This flange ends the exhaust pipe of a high-vacuum pump, where the customer connects a backing pump.
- Customer's side: ISO-K 100, which means 130 outside, 12 thick, and a centring recess of 102 by 4.5 deep. It must take claw clamps, which hook into a groove from 115 to 125 diameter, 2 deep, in the back face, or a collar flange on a 3 mm wire ring round the rim.
- Pump's side: a thin stainless pipe, 104 outside and 100 inside, joined for good and gas-tight.
- The passage must not be narrower than the pipe.
- Inside: fore-vacuum with some oil vapour. Outside: room air.
- 200 a year.

The standard fixes the face, the rim and the claw groove, so what is left is the joint with the pipe. A weld needs no further seal, so the flange is 304 like the pipe. All its features are round, and I turn it.

The pipe enters a socket in the back, 4 mm deep and 104.5 mm wide. That gives 0.25 mm of play all round, enough to slip in and narrow enough to weld. The socket holds the pipe square while it is tacked. Between it and the 102 mm recess, 3.5 mm of the 100 mm bore remains, so the pipe has a stop and the passage keeps its full width.

The weld runs round the pipe at the back face. It has about 5 mm before the claw groove begins at 115 mm, so the bead must stay smaller than that or the claws will not seat.

The model, in OpenSCAD:

```openscad
// Outlet flange.

$fn = 256;

CLAW_IN = 15;  // ISO-K claw groove, under the flange's diameter
CLAW_OUT = 5;
CLAW_DEPTH = 2;
OUTLET_D = 130;
OUTLET_T = 12;
OUTLET_RECESS = [102, 4.5];  // diameter, depth
OUTLET_WIRE = 3;
OUTLET_CHAMFER = 0.5;
PIPE_D = 104;
PIPE_BORE = 100;
PIPE_SOCKET = 4;
PIPE_PLAY = 0.5;

eps = 0.01;

// A half section; a corner is [diameter, z].
module half_section(corners)
    polygon([for (c = corners) [c[0] / 2, c[1]]]);

module ring(bore, d, low, high)
    half_section([[bore, low], [d, low], [d, high], [bore, high]]);

// The claws' groove in the back face, and the groove for a collar flange's wire ring.
module iso_k_grooves(d, back, thick, wire) {
    ring(d - CLAW_IN, d - CLAW_OUT, back - eps, back + CLAW_DEPTH);
    translate([d / 2, back + thick / 2])
        circle(d = wire, $fn = 64);
}

recess = OUTLET_RECESS[0];
depth = OUTLET_RECESS[1];
socket = PIPE_SOCKET - OUTLET_T;

rotate_extrude()
    difference() {
        half_section([
            [recess, 0],
            [recess, -depth],
            [PIPE_BORE, -depth],
            [PIPE_BORE, socket],
            [PIPE_D + PIPE_PLAY, socket],
            [PIPE_D + PIPE_PLAY, -OUTLET_T],
            [OUTLET_D - 2 * OUTLET_CHAMFER, -OUTLET_T],
            [OUTLET_D, -OUTLET_T + OUTLET_CHAMFER],
            [OUTLET_D, -OUTLET_CHAMFER],
            [OUTLET_D - 2 * OUTLET_CHAMFER, 0]
        ]);
        iso_k_grooves(OUTLET_D, -OUTLET_T, OUTLET_T, OUTLET_WIRE);
    }
```
